Behind each piezo stack of a nano positioning stage we need an adjuster. It supports the stack's rear end and sets the stage's zero once, at final assembly.

All positions lie on the stack's axis, measured from the centre of the steel ball on the stack's end. The ball has a radius of 1.97 mm and is hardened. A steel post stands from 4.5 to 11.5 mm behind the datum and can take a thread up to 5.5 mm in diameter. Further back, a 10 mm bore in the housing wall lets a key in on the same axis.

The adjuster carries up to 1,050 N in an overload. A lever multiplies its movement by about 3.7 at the table, and ten degrees of turn should shift the table by no more than 30 µm. The ball must be able to swivel. Quantity: 400 a year, for dry indoor use.

Thirty micrometres at the table is 8 µm at the stack, so the pitch may be at most 0.008 x 36 = 0.29 mm. I choose M5 x 0.25: ten degrees give 6.9 µm, or 26 µm at the table.

So fine a thread needs length. The screw is 11 mm long and fills all 7 mm of the post. With half of the cylinder's area in shear, about 52 mm², 1,050 N gives 20 MPa.

The front has a spherical cup of 2 mm radius and 0.9 mm depth, which fits the ball closely and lets it swivel. It sits 1.07 mm behind the ball's centre, so the tail comes out 0.5 mm behind the post. There a 2.5 mm hexagon socket faces the key bore. Both ends are chamfered.

It is turned from stainless 420, with the cup sunk on a mill and the socket broached, then hardened so that the cup keeps its shape.

CAD program (CadQuery, mm):

```python
"""Preload screw. M5 x 0.25: seats the stack and sets the zero; it locks itself, and takes a drop of removable thread locker.
The origin is the middle of the front face, 1.07 mm behind the ball's centre; Z points to the ball"""

import math
import cadquery as cq

SEAT_R = 2
SEAT_DEPTH = 0.9
PRELOAD_D = 5
PRELOAD_L = 11
PRELOAD_KEY = 2.5
KEY_DEPTH, KEY_PILOT, THREAD_LEAD = 2.5, 3, 0.5


def blind_hole(d, depth, z):
    return cq.Workplane("XY", origin=(0, 0, z)).circle(d / 2).extrude(depth)


def ball_seat():
    """A spherical cup, a little larger than its ball: it spreads the load, where a cone would bear on a thin line."""
    return cq.Workplane("XY", origin=(0, 0, SEAT_R - SEAT_DEPTH)).sphere(SEAT_R)


def hex_socket(key, z):
    """A broached socket in the face at z, which looks down, over a drilled pilot."""
    return cq.Workplane("XY", origin=(0, 0, z)).polygon(6, 2 * key / math.sqrt(3)).extrude(KEY_DEPTH)


screw = (
    cq.Workplane("XY")
    .circle(PRELOAD_D / 2)
    .extrude(-PRELOAD_L)
    .edges("%CIRCLE")
    .chamfer(THREAD_LEAD)
    .cut(ball_seat())
    .cut(hex_socket(PRELOAD_KEY, -PRELOAD_L))
    .cut(blind_hole(PRELOAD_KEY, KEY_PILOT, -PRELOAD_L))
)

result = screw
```
